- Shields a battery pack lying in a dumper's frame from stones and mud that fall past the skip.
- Datum: the pack's centre, and the top of the two cross beams at its ends.
- Pack: 410 mm long, its top 100 mm above the beams. A plug stands 8 mm out of its rear face, 110 wide and 50 high, centred 70 mm to the left and 55 mm up. Its cable must stay accessible.
- Beams: 40 mm wide, centred 235 mm ahead and behind, each with M6 threads 160 mm either side of the middle.
- Frame sides: inner faces 195 mm from the middle.
- Above: a folding service prop, which holds up the tipped skip, rests on the cover at 108 mm. It is bolted to the right frame side and reaches 35 mm inward with its bolt. A cylinder passes 126 mm up at the front end. Six hoses and two cables run lengthwise over the cover, the lowest 115 mm up.
- Only the prop's weight and its heel, as a stop, bear on it.
- Must lift out for battery service. 150 a year.

Frame walls already close both sides of the pack, so the cover only needs a top and two ends. One strip of 3 mm S235, laser-cut and folded four times, makes these and the two feet. It is 384 mm wide, which leaves 3 mm to each frame side for lowering it in.

The top's outside is at 108 mm, where the prop rests. That leaves 5 mm over the pack and about 18 mm under the cylinder. The end walls stand 215 mm from the centre inside, 2 mm clear of the plug.

A 126 x 62 mm window in the rear wall leaves 8 mm beside the plug and 6 mm above and below. The feet turn outward over the beams, where four M6 screws are reached from above.

The cover does not lift out while the prop is on: the prop overlaps its right edge by 9.5 mm, and the prop's bolt by 32 mm. A narrower cover would not help, as the pack below is 25 mm in the bolt's way too. With the prop off, only the cylinder holds the skip up. So a rod lock is asked of the skip's designer: a steel channel 280 mm long, pinned round the cylinder's 35 mm rod between barrel and eye, where the fully tipped skip leaves 289 mm. It must bear 40 kN: the 34 kN that the cylinder can pull at 180 bar, and the empty skip with its shovel. It goes on at full tip, with the prop swung up below. Let down onto the lock, the empty skip stops about 3° above the prop, which can then be unbolted. A laminated warning label, 100 x 100 mm, is stuck on the middle of the cover's top, between the hoses: "Empty the skip and lock the cylinder's rod before unbolting the prop." Until the machine has its lock, the prop stays on and the pack stays in. The hoses and cables above must also be freed and moved aside.

The part in build123d (millimetres):

```python
"""Pack cover. The origin is on the ground under the machine's middle: x runs rearward, z up, and the left is -y.
The pack's centre is at x = -85, the top of the cross beams at z = 272."""

import math
from build123d import *

LEFT, RIGHT = SIDES = (-1, 1)
Y = Vector(0, 1, 0)
Z = Vector(0, 0, 1)
CLEAR = {3: 3.4, 5: 5.5, 6: 6.6, 8: 9, 10: 11, 12: 13.5, 16: 17.5}  # clearance holes


def heading(angle):
    return Vector(math.cos(math.radians(angle)), math.sin(math.radians(angle)))


def level(z):
    return Plane.XY.offset(z)


def facing(point, angle):
    """Sketch plane through (x, z) that faces that way; its first axis runs across the machine."""
    return Plane((point[0], 0, point[1]), Y, (heading(angle).X, 0, heading(angle).Y))


def seats(plane, points, lift=0, flip=False):
    return [plane.location * Pos(u, v, lift) * Rot(180 * flip, 0, 0) for u, v in points]


def on(plane, *corners):
    """Corners (u, v) or (u, v, radius) of a sketch plane, in space."""
    return [(plane.from_local_coords(c[:2]), c[2] if len(c) > 2 else 0) for c in corners]


def across(a, b, half_a, half_b=None):
    """A facet between two points of the side view, symmetric about the middle."""
    half_b = half_b or half_a
    return [(Vector(p[0], y, p[1]), 0) for p, y in ((a, -half_a), (a, half_a), (b, half_b), (b, -half_b))]


def face_of(corners):
    """A flat face through the corners, each rounded by its radius."""
    runs, edges = [], []
    for k, (p, radius) in enumerate(corners):
        back, ahead = (corners[k - 1][0] - p).normalized(), (corners[(k + 1) % len(corners)][0] - p).normalized()
        half = math.radians(back.get_angle(ahead)) / 2
        cut = radius / math.tan(half) if radius else 0
        runs.append((p + back * cut, radius and p + (back + ahead).normalized() * (radius / math.sin(half) - radius), p + ahead * cut))
    for k, (start, middle, end) in enumerate(runs):
        if (start - runs[k - 1][2]).length > 1e-4:
            edges.append(Edge.make_line(runs[k - 1][2], start))
        if corners[k][1]:
            edges.append(Edge.make_three_point_arc(start, middle, end))
    return Face(Wire(edges))


def outline(plane, *corners):
    return face_of(on(plane, *corners))


def window(plane, u, v, length, width, radius=0):
    return outline(plane, *[(u + i * length / 2, v + j * width / 2, radius) for i, j in ((-1, -1), (1, -1), (1, 1), (-1, 1))])


def holes(plane, diameter, points, depth=None):
    with Locations(*seats(plane, points)):
        Hole(diameter / 2, depth)


def folded(t, way, *facets, radius=None):
    """Sheet metal: the first facet is the base flange, with the metal on its side `way`;
    each further facet is a flange on an edge that it shares with an earlier one."""
    radius = radius or (t if t < 6 else math.ceil(1.25 * t))
    points = [[p for p, _ in f] for f in facets]
    winding = [sum((p.cross(q) for p, q in zip(f, f[1:] + f[:1])), Vector()).normalized() for f in points]
    ends = lambda i, k: (points[i][k], points[i][(k + 1) % len(points[i])])
    along = lambda i, k: (ends(i, k)[1] - ends(i, k)[0]).normalized()
    normals, bends = [winding[0] * math.copysign(1, winding[0].dot(way))], []
    for child in range(1, len(facets)):
        parent, k, m = next((i, k, m) for i in range(child) for k in range(len(points[i])) for m in range(len(points[child]))
                            if all((p - points[i][k]).cross(along(i, k)).length < 1e-3 for p in ends(child, m)))
        out, inward = along(parent, k).cross(winding[parent]), winding[child].cross(along(child, m))
        angle, axis = out.get_angle(inward), out.cross(inward).normalized()
        normals.append(normals[parent].rotate(Axis((0, 0, 0), axis), angle))
        bends.append((parent, k, child, m, angle, axis, axis.cross(out), radius + t * (inward.dot(normals[parent]) > 0)))
    for parent, k, child, m, angle, axis, _, reach in bends:
        for i, e in ((parent, k), (child, m)):
            inward, count = winding[i].cross(along(i, e)), len(points[i])
            for corner, slide in ((e, along(i, (e - 1) % count)), ((e + 1) % count, along(i, (e + 1) % count))):
                points[i][corner] += slide * (reach * math.tan(math.radians(angle / 2)) / slide.dot(inward))
    solids = [Solid.extrude(face_of([(p, c[1]) for p, c in zip(f, corners)]), n * t) for f, corners, n in zip(points, facets, normals)]
    for parent, k, child, m, angle, axis, centre, reach in bends:
        root = points[parent][k]
        spans = [sorted((p - root).dot(axis) for p in ends(*edge)) for edge in ((parent, k), (child, m))]
        a, b, up = root + axis * max(s[0] for s in spans), root + axis * min(s[1] for s in spans), normals[parent] * t
        solids.append(Solid.revolve(Face(Wire.make_polygon([a, b, b + up, a + up])), angle, Axis(root + centre * reach, axis)))
    return solids[0].fuse(*solids[1:], tol=1e-4).clean()


CROSS_BEAMS = [(-320, 232), (150, 232)]
CROSS_BEAM = (40, 80)
FRAME_Y = 205
FRAME_T = 10
CLEARANCE = 184
FLOOR_T = 8
FRAME_INSIDE = FRAME_Y - FRAME_T
PACK = (410, 370, 180)
PACK_PLUG = (8, 110, 50)
PACK_PLUG_AT = (-70, 135)
FRAME_PACK_X, PACK_COVER_T, PACK_COVER_TOP = (CROSS_BEAMS[0][0] + CROSS_BEAMS[1][0]) / 2, 3, 380
PACK_COVER_FOOT, PACK_COVER_Y = CROSS_BEAMS[0][1] + CROSS_BEAM[1] / 2, 160
PACK_COVER_SCREWS = [(x, s * PACK_COVER_Y) for x, _ in CROSS_BEAMS for s in SIDES]

# a warning label goes on the middle of the top: the cylinder's rod is locked before the prop is unbolted
half, top, foot = PACK[0] / 2 + PACK_PLUG[0] + 2 + PACK_COVER_T, PACK_COVER_TOP, PACK_COVER_FOOT + PACK_COVER_T
facet = lambda a, b: across((FRAME_PACK_X + a[0], a[1]), (FRAME_PACK_X + b[0], b[1]), FRAME_INSIDE - 3)
with BuildPart() as p:
    add(folded(PACK_COVER_T, -Z, facet((-half, top), (half, top)), *[facet((s * half, top), (s * half, foot)) for s in SIDES],
               *[facet((s * half, foot), (s * (half + 34), foot)) for s in SIDES]))
    holes(level(foot), CLEAR[6], PACK_COVER_SCREWS, 5)
    plug = window(facing((FRAME_PACK_X + half, CLEARANCE + FLOOR_T + PACK_PLUG_AT[1]), 0), PACK_PLUG_AT[0], 0, PACK_PLUG[1] + 16, PACK_PLUG[2] + 12, 6)
    extrude(plug, 5, both=True, mode=Mode.SUBTRACT)

result = p.part
```
